A belt drive runs on the right side of a robot's upper arm and needs a cover that comes off when the belt is changed. The datum is the shoulder pivot, with x forward, z along the arm and y left. The casting's rim lies at y = -90. It runs round the elbow pivot at x 0, z 260 with a 64 mm radius, down the back on arcs of 93 mm about x 18, z 235 and 70 mm about x 20.5, z 142.5, and up the front by a shallow hollow. The pulleys, Ø35 at the elbow pivot and Ø30 at x 6, z 102.5, stand out to y = -101. M3 threads lie at x, z = 20, 315; -67, 212; -34, 109; and 38, 134. We make 1000 arms a year, to IP30.

The pulleys stand 11 mm beyond the rim, so the cover is a shallow tray, 17 mm deep outside. Its 2.5 mm wall leaves the inner face at y = -104.5, which is 3.5 mm clear of the pulleys.

It follows the rim all round, about 252 mm long and 140 mm wide. Injection moulding in PC-ABS makes that outline and the rounded edge together, and the volume carries a mould. The outer edge has a 16.5 mm radius. It doesn't foul the lower pulley, whose edge is about 12 mm inside the outline, where the inner curve has almost run out.

Four bosses reach down to the casting, so the screws clamp solid plastic and don't bend the shell. Each has a 3 mm floor for an M3 head and a tapered well that hides it. The tray parts at its rim, and the wells open outward, so the mould needs no slides.

The part in CadQuery (millimetres):

```python
"""Arm cover right."""

import math
import cadquery as cq


def polar(radius, angle, centre=(0, 0)):
    return centre[0] + radius * math.cos(math.radians(angle)), centre[1] + radius * math.sin(math.radians(angle))


def on_y(y, spots):
    return [(x, y, z) for x, z in spots]


LEFT = (0, 1, 0)
CLEAR = {2.5: 2.9, 3: 3.4, 4: 4.5, 5: 5.5, 6: 6.6}
DRAFT = math.tan(math.radians(1.1))
MOULD_DRAFT = 0.8
COVER_WALL = 2.5
UPPER_ARM = 260
J3_AT = (0, UPPER_ARM)
DOME_R = 16.5
BARREL_R, FRONT_LEAN = 68, 10


def on_front(along, radius):
    """A circle that touches the upper arm's flat front, so far up from the barrel."""
    return *polar(along, 90 + FRONT_LEAN, polar(BARREL_R - radius, FRONT_LEAN)), radius


ARM_CHEEK = [on_front(84, 20), on_front(147, -89), (*J3_AT, 66), (18, 235, 95), (20.5, 142.5, 71.5)]
ARM_SEAM = 90
ARM_HALF = 107
ARM_COVER_SCREWS = [polar(59, 70, J3_AT), (-67, 212), (-34, 109), on_front(125, 7)[:2]]


def prism(circles, y0, y1, inset=0):
    """The face inside a ring of circles and their tangents, anticlockwise, extruded from y0 to y1."""
    discs = [(x, y, r - inset) for x, y, r in circles]
    runs = []
    for (ax, ay, ra), (bx, by, rb) in zip(discs, discs[1:] + discs[:1]):
        way = math.atan2(by - ay, bx - ax) + math.asin((ra - rb) / math.hypot(bx - ax, by - ay))
        out = math.degrees(way) - 90
        runs.append((polar(ra, out, (ax, ay)), polar(rb, out, (bx, by))))

    profile = cq.Workplane("XZ", origin=(0, y0, 0)).moveTo(*runs[0][0])
    for (_, end), (following, _) in zip(runs, runs[1:] + runs[:1]):
        profile = profile.lineTo(*end).tangentArcPoint(following, relative=False)
    return profile.close().extrude(y0 - y1)


def moulded_pin(foot, way, d, length=40):
    return cq.Solid.makeCone(
        d / 2, d / 2 + length * math.tan(math.radians(MOULD_DRAFT)), length, cq.Vector(foot), cq.Vector(way)
    )


def screw_well(foot, way, screw):
    """The hole through the floor of a moulded boss, and the well above it."""
    return [
        moulded_pin(foot, way, CLEAR[screw], 3),
        moulded_pin(cq.Vector(foot) + cq.Vector(way) * 3, way, 1.7 * screw + 1),
    ]


def side_cover(outer, inner, seam, screws, size):
    """The moulded shell that lies beyond y = seam, with a boss and a well for each screw."""
    room = inner
    for at in on_y(seam - 1, screws):
        room = room.cut(moulded_pin(at, LEFT, 2 * size + 3.5))
    part = outer.cut(room)
    for at in on_y(seam, screws):
        for pin in screw_well(at, LEFT, size):
            part = part.cut(pin)
    return part


def arm_lid(inset=0):
    return (
        prism(ARM_CHEEK, ARM_SEAM - inset, ARM_HALF - inset, ARM_SEAM * DRAFT + inset)
        .faces(">Y")
        .edges()
        .fillet(DOME_R - inset)
    )


def arm_cover():
    return side_cover(arm_lid(), arm_lid(COVER_WALL), ARM_SEAM, ARM_COVER_SCREWS, 3)


left = arm_cover()

result = left.mirror("XZ")
```
